A 110 g stabilised camera hangs in the nose of a drone and must be kept from its rotors' vibration. This part stands on four soft silicone balls, and the camera hangs under it. From the camera's pan axis, with y aft, the camera has M2 threads at x ±10, y ±10. The balls are pulled into holes by necks of 4 mm, made for a sheet 2 mm thick, at x ±17.5, y -6 and x ±25, y 20; each is rated for 30 g. The camera's centre of mass lies near the middle of the four. Build rate: 1,500 a year.

Four balls for 30 g leave 10 g over the camera's 110 g, so the part that joins them must be light. A flat sheet does the whole job: 2 mm polycarbonate, as the balls' necks require, routed to shape without a mould.

The outline follows the holes. It is narrow in front and 60 mm across at the rear balls, and leaves at least 2.5 mm of material round each ball's hole. The sheet rests on the balls' shoulders, so that is enough.

The four screw holes are 2.2 mm, free for M2. Between them a window of 12 by 25 mm takes out weight where nothing is fastened, and still leaves 2.9 mm beside the rear screw holes. Polycarbonate crazes under liquid thread lock, so the screws should have a dry nylon patch.

The model, in OpenSCAD:

```openscad
// Gimbal plate. Origin: on its underside, 48 ahead of the camera's pan axis; y runs aft.

$fn = 96;

PLATE_T = 2;
DAMPER_NECK = 4;
BOARD_HOLE = 2.2;
GIMBAL_AT = [0, 48, 61];
GIMBAL_HOLES = 20;
GIMBAL_BALLS = [for (p = [[17.5, 42], [25, 68]], side = [-1, 1]) [side * p[0], p[1]]];  // evenly round the gimbal's centre of mass

function corners(width, length, y = 0) =
    [for (sx = [-1, 1], sy = [-1, 1]) [sx * width / 2, y + sy * length / 2]];

// An outline from its left half.
function both_sides(points) =
    concat(points, [for (i = [len(points) - 1 : -1 : 0]) if (points[i][0] != 0) [-points[i][0], points[i][1]]]);

PLATE_R = 3;
GIMBAL_SCREWS = corners(GIMBAL_HOLES, GIMBAL_HOLES, GIMBAL_AT[1]);
GIMBAL_OUTLINE = both_sides([[12, 33.5], [21.5, 39], [30.5, 68], [27, 73]]);

// A polygon with corners rounded to r.
module patch(points, r) {
    offset(r = r) offset(delta = -r) polygon(points);
}

module panel(u0, u1, v0, v1, r) {
    patch([[u0, v0], [u1, v0], [u1, v1], [u0, v1]], r);
}

module discs(places, d) {
    for (p = places) translate(p) circle(d = d);
}

linear_extrude(PLATE_T)
    difference() {
        patch(GIMBAL_OUTLINE, PLATE_R);
        panel(-6, 6, 43, 68, PLATE_R);
        discs(GIMBAL_SCREWS, BOARD_HOLE);
        discs(GIMBAL_BALLS, DAMPER_NECK);
    }
```
